The frame is the fixed body of a hand-held pipe cutter. Positions are (x, y): x from the feed screw's axis, y along it.

- Pipe up to 182 mm enters between the legs from the low-y end.
- A carriage with 20.00 mm slots, floors at x = ±92.2, slides on both legs from y = 46 to 226. Nominal side play is 0.1 to 0.2 mm. It must stop at y = 278.5, on the axis.
- An M22 x 2.5 screw on the axis pushes back with 6.4 kN and bends its support with 162 N m.
- A yoke closes the mouth. Its 20.00 mm fork turns on a 9.97 mm shoulder at (109, 42); a second 20.00 mm fork, with the catch pin across it, closes over the end of the other leg.
- A 10 mm catch pin arrives from below at (-109, 42) and needs 0.5 mm of overtravel.
- A latch turns on a 10.01 mm dowel at (-109, 81), fixed in the frame.
- The latch's spring, 6.9 mm inside, seats at (-131, 88) with 70 N.
- Each leg carries 4 kN.
- A 39 x 20 mm nameplate lies on the arch's +z face, centred at (-53.5, 286.5) and turned 24 degrees. Two 2.5 mm drive rivets, 33 mm apart, hold it.
- Outdoor use; 2,000 a year.

The frame needs a tapped boss, two sliding rails, two pivots and a notch for the catch pin in one stiff piece. Ductile iron, sand cast and parted on its mid-plane, gives all of that at 2,000 a year without forging dies.

The arch and legs are a 17 mm slab with rounded edges and 1.5 degrees of draft. A strip along each leg's inner edge and the pads at the pivots are thicker, milled to 19.86 mm, so the cutter need not face the whole leg. The rail faces stand 185 mm apart, which leaves 1.5 mm beside the largest pipe. Below the rail the latch leg's inner face falls back 5 mm to widen the mouth.

The boss is 34 mm across with 71 mm of thread. If one section took all 162 N m, it would see 162,000 / 3,180 = 51 MPa. Its foot is the carriage's stop.

An open notch, 11.5 mm wide and ending at y = 47.6, takes the catch pin with 0.6 mm to spare. The dowel's hole is 9.97 mm for a press fit, and a cast peg centres the spring.

CAD program (build123d, mm):

```python
"""Frame."""

from math import sqrt
from build123d import *

DRAFT = 1.5
STOCK = 2  # on faces that are machined
EDGE_R = 2
BODY_HALF = 17  # yoke and carriage
SLOT_W = 20  # rail slots and forks
SLOT_PLAY = 0.14
PIN_D = 10  # catch pin and hinge
DOWEL_HOLE = 9.97
PIVOT_X, PIVOT_Y = 109, 42  # hinge bolt; the catch pin mirrors it
LATCH_Y = 81
SCREW_D = 22
FRAME_HALF, FRAME_ROUND, FRAME_IN_ROUND, KNEE_R = 8.5, 6, 1.5, 20
LEG_FOOT = 55  # the legs end inside their pads
LEG_X, RAIL_X, RAIL_W, RAIL_TOP = 124, 92.5, 7.5, 229
RAIL_HALF = (SLOT_W - SLOT_PLAY) / 2
ARCH_TOP, ARCH_R, ARCH_IN_TOP, ARCH_IN_R = 318.5, 130, 281.5, 107
BOSS_D, BOSS_FOOT, BOSS_TOP, BOSS_BLEND = 34, 278.5, 351, 8  # the carriage stops on the boss's foot
BOSS_SPOT_D, BOSS_SPOT_DEPTH = 24, 1.5  # spot face at the mouth of the thread
RAIL_START, RAIL_END = 70, 221  # of the milled inner face
RAIL = [(RAIL_X + RAIL_W, RAIL_TOP, 4), (RAIL_X + 0.7, RAIL_TOP, 1.5), (RAIL_X + 0.7, RAIL_END, 1), (RAIL_X - STOCK, RAIL_END - 1.5, 1.5),
        (RAIL_X - STOCK, RAIL_START + 2, 1.5), (RAIL_X + 0.7, RAIL_START, 1)]
LATCH_LEG_X, LATCH_LEG_END = LEG_X + 0.5, 32  # its end lies in the fork
MOUTH_W = 5  # the latch leg's inner face falls back inside the fork, so that the pipe passes the hinge ear
LEAD_L, LEAD_W = 6, 2  # taper that leads the yoke's fork onto the latch leg
LUG_X, LUG_Y = 135.5, 88  # upper seat of the latch spring
HINGE_PAD = [(RAIL_X + 0.7, 26.5, 15.5), (LEG_X + 0.5, 26.5, 15.5), (LEG_X + 0.5, 65, 12), (RAIL_X + RAIL_W, 65, 6)]
LATCH_PAD = [(RAIL_X + MOUTH_W, LATCH_LEG_END, 3), (LATCH_LEG_X, LATCH_LEG_END, 6), (LATCH_LEG_X, 97, 10), (RAIL_X + RAIL_W, 97, 6)]
LUG = [(-115, 125, 2), (1 - LEG_X, 125, 2), (-LEG_X - 0.5, 108, 5), (-131, 104, 5), (-LUG_X, 94, 8), (-LUG_X, LUG_Y, 1), (-115, LUG_Y, 2)]
NOTCH_W, OVERTRAVEL = 11.5, 0.6  # takes the catch pin, deep enough for the hooks to snap past it
NOTCH_Y = PIVOT_Y + PIN_D / 2 + OVERTRAVEL
PLATE_AT = (-53.5, 286.5)
PLATE_ANGLE = 24
RIVET_D = 2.5
RIVET_SPAN = 33
RIVET_DEPTH = 7
SPRING_X = -131
PEG_D, PEG_L = 5.5, 4
PLATE = Location(PLATE_AT, PLATE_ANGLE)
RIVETS = [PLATE * Pos(side * RIVET_SPAN / 2, 0) for side in (-1, 1)]
BASE = (Align.CENTER, Align.CENTER, Align.MIN)


def pair(x, y):
    return [(-x, y), (x, y)]


def flipped(corners):
    return [(-x, y, r) for x, y, r in reversed(corners)]


def outline(corners):
    with BuildSketch() as sketch:
        with BuildLine():
            FilletPolyline([c[:2] for c in corners], radius=[c[2] for c in corners], close=True)
        make_face()
    return sketch.sketch


def drafted(sketch, half, edge_r=0):
    """The upper half of a cast slab, drafted from the parting plane, with a rounded rim."""
    with BuildPart() as slab:
        extrude(sketch, half)
        draft(slab.faces().filter_by(Axis.Z, reverse=True), Plane.XY, DRAFT)
        if edge_r:
            fillet(slab.faces().sort_by(Axis.Z)[-1].edges(), edge_r)
    return slab.part


def roots(edges, level=BODY_HALF):
    """Those edges at which a boss or a step rises from a face at this level."""
    return edges.filter_by_position(Axis.Z, level - 0.01, level + 0.01)


def peg(x, y, way):
    with BuildPart(Plane((x, y - way, 0), z_dir=(0, way, 0))) as stub:
        Cylinder(PEG_D / 2, PEG_L + 1, align=BASE)
        fillet(stub.edges().sort_by(Axis.Y)[-1 if way > 0 else 0], 2.5)
    return stub.part


def frame_casting():
    """Arch and legs, screw boss, raised rails with their stock, spring lug."""
    knee = ARCH_TOP - ARCH_R + sqrt(ARCH_R**2 - LEG_X**2)
    with BuildSketch() as plate:
        with BuildLine():
            ThreePointArc((-LEG_X, knee), (0, ARCH_TOP), (LEG_X, knee))
            Polyline((LEG_X, knee), (LEG_X, LEG_FOOT), (-LEG_X, LEG_FOOT), (-LEG_X, knee))
        make_face()
        fillet(plate.vertices().group_by(Axis.Y)[-1], KNEE_R)
    with BuildSketch() as opening:
        with Locations((0, ARCH_IN_TOP - ARCH_IN_R)):
            Circle(ARCH_IN_R)
        with Locations((0, 100)):
            Rectangle(2 * ARCH_IN_R + 10, 200)
        Rectangle(2 * RAIL_X + 6, 2 * BOSS_FOOT, mode=Mode.INTERSECT)
        fillet(opening.vertices().filter_by_position(Axis.Y, RAIL_TOP - 10, BOSS_FOOT), 6)
    with BuildPart() as frame:
        add(drafted(plate.sketch, FRAME_HALF))
        fillet(frame.faces().sort_by(Axis.Z)[-1].edges().filter_by_position(Axis.Y, LEG_FOOT + 1, ARCH_TOP), FRAME_ROUND)
        with Locations(Plane((0, BOSS_FOOT - 20, 0), x_dir=(1, 0, 0), z_dir=(0, -1, 0))):
            Cylinder(BOSS_D / 2, BOSS_TOP - BOSS_FOOT + 20 + STOCK, arc_size=180, align=(Align.CENTER, Align.MIN, Align.MAX))
        fillet([e for e in frame.edges(Select.NEW) if e.center().Z > 0.1 and e.center().Y > BOSS_FOOT - 15], BOSS_BLEND)
        with BuildPart(mode=Mode.SUBTRACT) as hollow:
            extrude(opening.sketch, BOSS_D)
            draft(hollow.faces().filter_by(Axis.Z, reverse=True), Plane.XY, -DRAFT)
        fillet([e for e in frame.edges(Select.NEW) if e.bounding_box().min.Z > FRAME_HALF - 0.1], FRAME_IN_ROUND)
        add(drafted(outline(HINGE_PAD + RAIL), RAIL_HALF + STOCK))
        add(drafted(outline(flipped(LATCH_PAD + RAIL)), RAIL_HALF + STOCK))
        with BuildSketch(Plane.YZ.offset(-PIVOT_X)), Locations((LATCH_LEG_END + LEAD_L, RAIL_HALF)):
            Polygon((-2 * LEAD_L, -2 * LEAD_W), (2 * LEAD_L, 2 * LEAD_W), (-2 * LEAD_L, 2 * LEAD_W), align=None)
        extrude(amount=BOSS_D, both=True, mode=Mode.SUBTRACT)
        add(drafted(outline(LUG), FRAME_HALF - 2))
        level = roots(frame.edges().filter_by(Axis.Y), FRAME_HALF)
        fillet([level.sort_by_distance((*root, FRAME_HALF))[0] for root in pair(RAIL_X + RAIL_W, RAIL_END - 50)], EDGE_R)
        mirror(about=Plane.XY)
        with BuildSketch():
            with BuildLine():
                FilletPolyline((0, BOSS_TOP + 0.5), (BOSS_D / 2 + 0.2, BOSS_TOP), (BOSS_D / 2 + 0.2, BOSS_TOP - 6), radius=3)
                Polyline((BOSS_D / 2 + 0.2, BOSS_TOP - 6), (BOSS_D, BOSS_TOP - 6), (BOSS_D, BOSS_TOP + 9), (0, BOSS_TOP + 9), (0, BOSS_TOP + 0.5))
            make_face()
        revolve(axis=Axis.Y, mode=Mode.SUBTRACT)
        add(peg(SPRING_X, LUG_Y, -1))
    return frame.part


with BuildPart() as frame:
    add(frame_casting())
    with Locations((0, 0, RAIL_HALF + STOCK), (0, 0, -RAIL_HALF - STOCK)):
        Box(3 * LEG_X, 2 * RAIL_TOP + 10, 2 * STOCK, mode=Mode.SUBTRACT)
    with BuildSketch():
        Rectangle(2 * RAIL_X, 2 * RAIL_END + 2)
        with Locations((-PIVOT_X, 0)):
            SlotOverall(2 * NOTCH_Y, NOTCH_W, rotation=90)
        with Locations((-PIVOT_X, LATCH_Y)):
            Circle(DOWEL_HOLE / 2)
        with Locations((PIVOT_X, PIVOT_Y)):
            Circle(PIN_D / 2)
    extrude(amount=BOSS_D, both=True, mode=Mode.SUBTRACT)
    with Locations(Plane((0, BOSS_TOP, 0), z_dir=(0, 1, 0))):
        CounterBoreHole(SCREW_D / 2, BOSS_SPOT_D / 2, BOSS_SPOT_DEPTH, BOSS_TOP - BOSS_FOOT + 1)
    with Locations([place * Pos(0, 0, FRAME_HALF) for place in RIVETS]):
        Hole(RIVET_D / 2, RIVET_DEPTH)

result = frame.part
```
